A robot arm's fixed base is a round column with its motor standing behind it. This part encloses motor, belt and wiring. Sizes are in mm from the column's axis (y rearward) and the mounting face (z up).

- Column: Ø180, with Ø191 collars below z 25 and from z 144 to its top at z 158. Above it a turntable, also Ø191, turns from z 159 to 172.5. Foot plate: 10 thick, reaching 98 to the rear.
- Fixing: flats on the column at x ±70, with sideways M4 threads at y 55, z 43, 85 and 127.
- Sealing, IP54: soft foam tape, 8 thick, already stuck round the opening on column and foot.
- Inside: a motor 86 square, centred at y 126.5; its brake ends at z 158 and its plate at y 172.
- Rear: a removable panel on the plane y 171, with M4 screws at x ±73, z 43, 85 and 127. Inside its rim it is hollowed 2.2 deep, and foam in the hollow seals on the box round the window. Parts on it project inward within x ±64.5, z 11 to 149.
- Room: x ±90, z 0 to 172; the shoulder sweeps above.
- 200 a year.

The part is a deep shell that must follow a collared column and a foot. Milled from solid, a block of 161 × 168 × 121 mm would weigh 8.8 kg and mostly become chips. A die-casting tool doesn't pay at 200 a year, so I sand-cast it in A356 with 4 mm walls and 1° of draft.

Cast faces vary, so they stay 3 mm off column and foot, and the foam, squeezed by the inside of the walls, closes that gap. Only the faces that need it are milled: the rear face with its window, and six lug seats at x ±70, each with a spot face for its screw head.

Three ribs run along each side, 11 mm wide at the front. Each takes a fixing screw at its front end and a panel screw at its rear end, so no separate bosses are needed.

The casting ends at y 173, because one that ended at the finished plane would leave the rear face nothing to mill; the cutter takes off 2 mm. The ribs' inner faces lean in by 1°, from x ±68.5 at the front to ±66.4 at the rear, since straight ones would drag over 120 mm as the core leaves its box. That keeps them 1.9 mm off the parts on the panel. The land for the foam hangs 3 mm below the roof behind it and would lock the core in, so the core box gets a loose piece there, which comes out with the core and is then lifted off. A roof filled down to the land's level would do without it, but be 7 mm thick beside walls of 4.

The rear flange is 5 mm thick. Its window is 131 × 151 mm, which clears the parts on the panel and lets the motor plate reach 1 mm past the face.

CAD program (build123d, mm):

```python
"""Rear box."""

import math
from typing import NamedTuple
from build123d import *

PITCH = {2.5: 0.45, 3: 0.5, 4: 0.7, 5: 0.8, 6: 1.0, 8: 1.0}  # M8 is the fine thread, M8 x 1
CLEARANCE = {2.5: 2.9, 3: 3.4, 4: 4.5, 5: 5.5, 6: 6.6}
COUNTERBORE = {2.5: 5, 3: 6, 4: 8, 5: 10, 6: 12}
SUNK_HEAD = 2.24  # ISO 10642: head over thread diameter
DRILL_POINT = 140
SLOT = (1, 1)  # travel each way in the slots that set a mesh or a gap
FOOT_T, FOOT_X, FOOT_Y, FOOT_CORNER, FOOT_BULGE = 10, 119, 62, 12, 98
COLLAR_R = 95.5
TUBE_R = 90
COLLAR_LOW = 25
COLLAR_HIGH = 144
COLLAR_SLOPE = 6
TABLE_TOP = 172.5
BOX_HALF, BOX_LOW, BOX_TOP, BOX_FRONT, BOX_REAR, BOX_CHAMFER, BOX_KINK = 80.5, 1, 169, 50, 171, (2, 12), 116
BOX_GAP = 3  # between a face that stays as cast and its neighbour
BOX_WALL, BOX_DRAFT, BOX_FLAT, BOX_FLANGE, BOX_WINDOW = 4, 1, 70, 5, (65.5, 9, 160, 10)  # the window's half width, sill, top and radius
BOX_SCREW_Y, BOX_SCREW_Z = 55, (43, 85, 127)
BOX_RIB = 11
BOX_STOCK = 2  # on the rear face of the casting, for milling
BOX_LAND = 161
PANEL_T = 6
PANEL_SCREW_X = 73
PANEL_REAR = BOX_REAR + PANEL_T
PLANES = {"x": Plane.YZ, "y": Plane.XZ, "z": Plane.XY}
WAYS = {"x": Vector(1, 0, 0), "y": Vector(0, 1, 0), "z": Vector(0, 0, 1)}
ADD = Mode.ADD
CUT = Mode.SUBTRACT
DRILLED = []  # a list of the holes drilled


def tan(degrees):
    return math.tan(math.radians(degrees))


def polar(radius, degrees, centre=(0, 0)):
    return (centre[0] + radius * math.cos(math.radians(degrees)), centre[1] + radius * math.sin(math.radians(degrees)))


def corners_of(u, v, centre=(0, 0)):
    return [(centre[0] + a * u, centre[1] + b * v) for a, b in ((1, 1), (-1, 1), (-1, -1), (1, -1))]


def spot(axis, level, at=(0, 0)):
    """The point at a level along an axis; at holds the other two coordinates, in the order x, y, z."""
    return PLANES[axis].from_local_coords(at) + WAYS[axis] * level


def on(axis, level, at=(0, 0), side=1, turn=0):
    """The place of a part whose own z points along an axis, to that side."""
    return Plane(spot(axis, level, at), PLANES[axis].from_local_coords(polar(1, turn)), WAYS[axis] * side).location


def disc(radius, centre=(0, 0)):
    with BuildSketch() as sketch:
        with Locations(centre):
            Circle(radius)
    return sketch.sketch


def rect(u0, u1, v0, v1, radius=0):
    with BuildSketch() as sketch:
        with Locations(((u0 + u1) / 2, (v0 + v1) / 2)):
            RectangleRounded(abs(u1 - u0), abs(v1 - v0), radius) if radius else Rectangle(abs(u1 - u0), abs(v1 - v0))
    return sketch.sketch


def outline(*points):
    with BuildSketch() as sketch:
        with BuildLine():
            Polyline(*points, close=True)
        make_face()
    return sketch.sketch


def wrap(*circles):
    """What a string round these circles (u, v, radius; anticlockwise; radius 0 for a corner) encloses."""
    pairs = list(zip(circles, circles[1:] + circles[:1]))
    normals = [math.degrees(math.atan2(b[1] - a[1], b[0] - a[0]) - math.acos((a[2] - b[2]) / math.dist(a[:2], b[:2]))) for a, b in pairs]
    with BuildSketch() as sketch:
        with BuildLine():
            for (a, b), here, then in zip(pairs, normals, normals[1:] + normals[:1]):
                Line(polar(a[2], here, a), polar(b[2], here, b))
                if b[2]:
                    ThreePointArc(*(polar(b[2], here + (then - here) % 360 * f, b) for f in (0, 0.5, 1)))
        make_face()
    return sketch.sketch


def slot(centre, degrees, travel, radius):
    """The room for a round that slides back and forth along a heading."""
    back, forth = travel
    return wrap((*polar(-back, degrees, centre), radius), (*polar(forth, degrees, centre), radius))


def slab(axis, start, end, sketch, mode=ADD):
    """Extrudes a sketch between two levels of an axis."""
    low, high = sorted((start, end))
    return extrude(Pos(WAYS[axis] * low) * (PLANES[axis] * sketch), amount=high - low, dir=WAYS[axis], mode=mode)


def turned(axis, profile, centre=(0, 0), mode=ADD, arc=360, start=0):
    """Revolves a profile, a sketch or a list of (radius, level), about a line along an axis."""
    out = PLANES[axis].from_local_coords(polar(1, start))
    sketch = outline(*profile) if isinstance(profile, list) else profile
    return revolve(Plane(spot(axis, 0, centre), out, out.cross(WAYS[axis])) * sketch, Axis(spot(axis, 0, centre), WAYS[axis]), arc, mode=mode)


class Hole(NamedTuple):
    at: Vector
    way: Vector  # into the piece
    d: float
    depth: float
    through: bool = False
    thread: float = 0  # nominal diameter
    thread_depth: float = 0
    reamed: bool = False
    counterbore: tuple = ()  # diameter, depth
    countersink: float = 0
    flat: bool = False  # its floor


def drill(*holes):
    tools = []
    for hole in holes:
        r = hole.d / 2
        section = [(r, hole.depth), (0, hole.depth + (0 if hole.through or hole.flat else r / tan(DRILL_POINT / 2)))]
        if hole.thread:
            section = [(hole.thread / 2, 0), (hole.thread / 2, hole.thread_depth), *([(0, hole.depth)] if hole.through else [(r, hole.thread_depth), *section])]
        elif hole.counterbore:
            wide, deep = hole.counterbore
            head = [(hole.countersink / 2, deep), (r, deep + hole.countersink / 2 - r)] if hole.countersink else [(r, deep)]
            section = [(wide / 2, 0), *([] if wide == hole.countersink else [(wide / 2, deep)]), *head, *section]
        else:
            section = [*([(hole.countersink / 2, 0), (r, hole.countersink / 2 - r)] if hole.countersink else [(r, 0)]), *section]
        across = Plane(hole.at, z_dir=hole.way).x_dir
        tools.append(Solid.revolve((Plane(hole.at, across, across.cross(hole.way)) * outline((0, 0), *section)).faces()[0], 360, Axis(hole.at, hole.way)))
    add(tools, mode=CUT)
    DRILLED.extend(holes)


def thread_hole(at, way, size, engaged, through=0):
    """A tapped hole for a screw that enters it so far; through: the wall, if it is tapped right through."""
    depth = round(engaged + 1.5 * PITCH[size] + 0.3, 1)
    return Hole(at, way, size - PITCH[size], through or round(depth + 1.5 * PITCH[size] + 0.5, 1), bool(through), size, through or depth)


class Screws(NamedTuple):
    """A set of screws along an axis: the level that the heads bear on, the side that they are driven from, and how much they clamp."""

    axis: str
    level: float
    side: int
    points: list
    size: float
    length: float
    grip: float
    sunk: bool = False
    button: bool = False

    @property
    def name(self):
        return f"{'ISO10642' if self.sunk else 'ISO7380' if self.button else 'ISO4762'} M{self.size:g}x{self.length:g}"

    def places(self, *frames):
        return [frame * on(self.axis, self.level, p, self.side) for frame in frames for p in self.points]

    def mirrored(self):
        return self._replace(level=-self.level, side=-self.side)

    def clear(self, recess=0, wall=0, wide=0):
        """Their holes in the piece that they clamp, with the heads recessed so far."""
        sink = SUNK_HEAD * self.size if self.sunk else 0
        bore = (wide or COUNTERBORE[self.size], recess) if recess else ()
        way = WAYS[self.axis] * -self.side
        drill(*(Hole(spot(self.axis, self.level, p) - way * recess, way, CLEARANCE[self.size], (wall or self.grip) + recess, True, counterbore=bore, countersink=sink) for p in self.points))

    def slots(self, degrees, travel=SLOT):
        """Slots in the piece that they clamp, along a heading."""
        for p in self.points:
            slab(self.axis, self.level, self.level - self.side * self.grip, slot(p, degrees, travel, CLEARANCE[self.size] / 2), CUT)

    def tap(self, through=0):
        """Their threads in the piece that they hold."""
        way = WAYS[self.axis] * -self.side
        drill(*(thread_hole(spot(self.axis, self.level, p) + way * self.grip, way, self.size, self.length - self.grip, through) for p in self.points))


BOX_SCREWS = Screws("x", BOX_HALF - 1, 1, [(BOX_SCREW_Y, z) for z in BOX_SCREW_Z], 4, 16, BOX_HALF - 1 - BOX_FLAT, button=True)
PANEL_SCREWS = Screws("y", PANEL_REAR, 1, [(side * PANEL_SCREW_X, z) for side in (1, -1) for z in BOX_SCREW_Z], 4, 16, PANEL_T, button=True)


def foot_outline(grow=0):
    ends = [(*p, FOOT_CORNER + grow) for p in corners_of(FOOT_X - FOOT_CORNER, FOOT_Y - FOOT_CORNER)]
    return wrap(ends[0], (0, 0, FOOT_BULGE + grow), ends[1], ends[2], (0, 0, FOOT_BULGE + grow), ends[3])


def base_skin(grow=0):
    """The outside of the base housing, from the foot up, as (radius, level)."""
    return [(COLLAR_R + grow, FOOT_T), (COLLAR_R + grow, COLLAR_LOW + grow / 2), (TUBE_R + grow, COLLAR_LOW + COLLAR_SLOPE + grow / 2), (TUBE_R + grow, COLLAR_HIGH - COLLAR_SLOPE - grow / 2), (COLLAR_R + grow, COLLAR_HIGH - grow / 2)]


def box_outline(y, inset=0, blunt=0):
    """The rear box across its depth: it tapers for the draft, and its chamfers grow toward the rear, the lower ones from a kink on."""
    taper, (small, large) = (y - BOX_FRONT) * tan(BOX_DRAFT) + inset, BOX_CHAMFER
    upper, lower = (small + (large - small) * max(y - start, 0) / (BOX_REAR - start) + 0.6 * blunt for start in (BOX_FRONT, BOX_KINK))
    half, low, high = BOX_HALF - taper, BOX_LOW + taper, BOX_TOP - taper
    side = [(half - lower, low), (half, low + lower), (half, high - upper), (half - upper, high)]
    return outline(*side, *((-x, z) for x, z in side[::-1]))


def box_loft(front, rear, inset=0, blunt=0, mode=ADD):
    return loft([Pos(0, y, 0) * (Plane.XZ * box_outline(y, inset, blunt)) for y in (front, BOX_KINK, rear)], ruled=True, mode=mode)


def box_window():
    half, sill, top, radius = BOX_WINDOW
    return rect(-half, half, sill, top, radius)


def rear_box_casting():
    """The box before it is milled, with stock on its rear face and on the ribs that its screws go through."""
    with BuildPart() as room:
        box_loft(BOX_FRONT, BOX_REAR - BOX_FLANGE, BOX_WALL)
        fillet(room.edges().group_by(Axis.Y)[-1], 2)
    with BuildPart() as box:
        box_loft(BOX_FRONT, BOX_REAR + BOX_STOCK)
        add(room.part - slab("z", BOX_LAND, BOX_TOP, disc(COLLAR_R + BOX_GAP + BOX_WALL), Mode.PRIVATE), mode=CUT)  # leaves a land for the foam, which takes a loose piece in the core box
        turned("z", [(0, FOOT_T), *base_skin(BOX_GAP), (COLLAR_R + BOX_GAP, TABLE_TOP), (0, TABLE_TOP)], mode=CUT)
        slab("z", -1, FOOT_T + BOX_GAP, foot_outline(BOX_GAP), CUT)
        for side, z in ((side, z) for side in (1, -1) for z in BOX_SCREW_Z):  # ribs
            ends = [(y, (y - BOX_FRONT) * tan(BOX_DRAFT)) for y in (BOX_FRONT, BOX_REAR - 1)]
            loft([Pos(0, y, 0) * (Plane.XZ * rect(side * (BOX_FLAT - 1.5 - draft), side * (BOX_HALF - 1 - draft), z - BOX_RIB / 2 - draft, z + BOX_RIB / 2 + draft)) for y, draft in ends], ruled=True)
    return box.part


with BuildPart() as box:
    add(rear_box_casting())
    slab("y", BOX_REAR, PANEL_REAR, rect(-BOX_HALF, BOX_HALF, 0, BOX_TOP), CUT)  # mills the rear face
    slab("y", BOX_REAR - BOX_FLANGE, BOX_REAR, box_window(), CUT)
    for screws in (BOX_SCREWS, BOX_SCREWS.mirrored()):
        for y, z in screws.points:
            slab("y", BOX_FRONT, y + 9, rect(0, screws.side * BOX_FLAT, z - 8, z + 8), CUT)
        screws.clear(recess=BOX_HALF - abs(screws.level))
    PANEL_SCREWS.tap()

result = box.part
```
